Two legs carry the front of a hand-pushed pallet stacker. Each runs from a wheel carrier back to the foot of the mast. Lengths are measured rearward from the wheel pivot, heights from the floor.

- Front: the wheel carrier ends at 155 mm. It is 100 mm wide and spans heights 25 to 75 mm.
- Rear: a closing plate starts at 953 mm, and a cross beam joins the inner side from 845 mm.
- The mast stands on top at 75 mm. Under its front flange a 15 mm plate, centred at 862 mm, drops in from above. Its head is 100 mm wide and 10 mm deep and must stand on the leg's sides; below that it is 86 mm wide and reaches 40 mm down.
- A fork comes down over the leg: 125 mm clear width, underside at 85 mm.
- Load: 4.5 kN upward at the pivot.
- Indoor use; 4,000 a year.

The leg is a cantilever. At the front edge of the let-in plate, 854 mm from the pivot, the moment is 4.5 kN x 854 mm = 3.84 kN m. A closed section is stiff for its mass within 50 mm of height and also resists twist, so I take S355 rectangular tube, 100 x 50 x 5 mm. Its section modulus is about 21 cm³ with the round corners counted, which gives 183 MPa, about half of yield.

It is sawn to 798 mm, to fit between wheel carrier and closing plate. One notch crosses the top, 15.5 mm wide for the 15 mm plate and 10 mm deep. The tube's outer corners have a 10 mm radius, so at that depth the plate lands on straight side walls. The notch is on the compression side, and welding the plate in closes it again. The leg is powder coated after welding.

The part in CadQuery (millimetres):

```python
"""Leg, drawn standing on its front end.

z = 0 is the front end, 155 mm behind the wheel pivot, and z runs rearward; the leg's top faces -x.
LEG_X and MAST_X are counted rearward from a plane 785 mm behind the wheel pivot.
"""

import cadquery as cq

CLEARANCE, DECK = 25, 75  # underside and top of the legs
LEG_W = 100
LEG_H = DECK - CLEARANCE
LEG_WALL = 5
LEG_X = -630
LEG_CAP_T = 12
DIAPHRAGM_T = 15
LEG_NOTCH_W, LEG_NOTCH_H = DIAPHRAGM_T + 0.5, 2 * LEG_WALL  # the diaphragm drops in from above and stands on the side walls
MAST_X = 122
MAST_D = 100
MAST_WALL = 10
MAST_REAR = MAST_X + MAST_D / 2
DIAPHRAGM_X, BASE_REAR = MAST_REAR - MAST_D + MAST_WALL / 2, MAST_REAR + 8
LEG_L = BASE_REAR - LEG_CAP_T - LEG_X


def box_tube(w, h, wall, length):
    outer = cq.Workplane("XY").rect(w, h).extrude(length).edges("|Z").fillet(2 * wall)
    inner = (
        cq.Workplane("XY")
        .rect(w - 2 * wall, h - 2 * wall)
        .extrude(length)
        .edges("|Z")
        .fillet(wall)
    )
    return outer.cut(inner)


notch = cq.Workplane("XY", origin=(-LEG_H / 2, 0, DIAPHRAGM_X - LEG_X)).box(
    2 * LEG_NOTCH_H, LEG_W, LEG_NOTCH_W
)

result = box_tube(LEG_H, LEG_W, LEG_WALL, LEG_L).cut(notch)
```
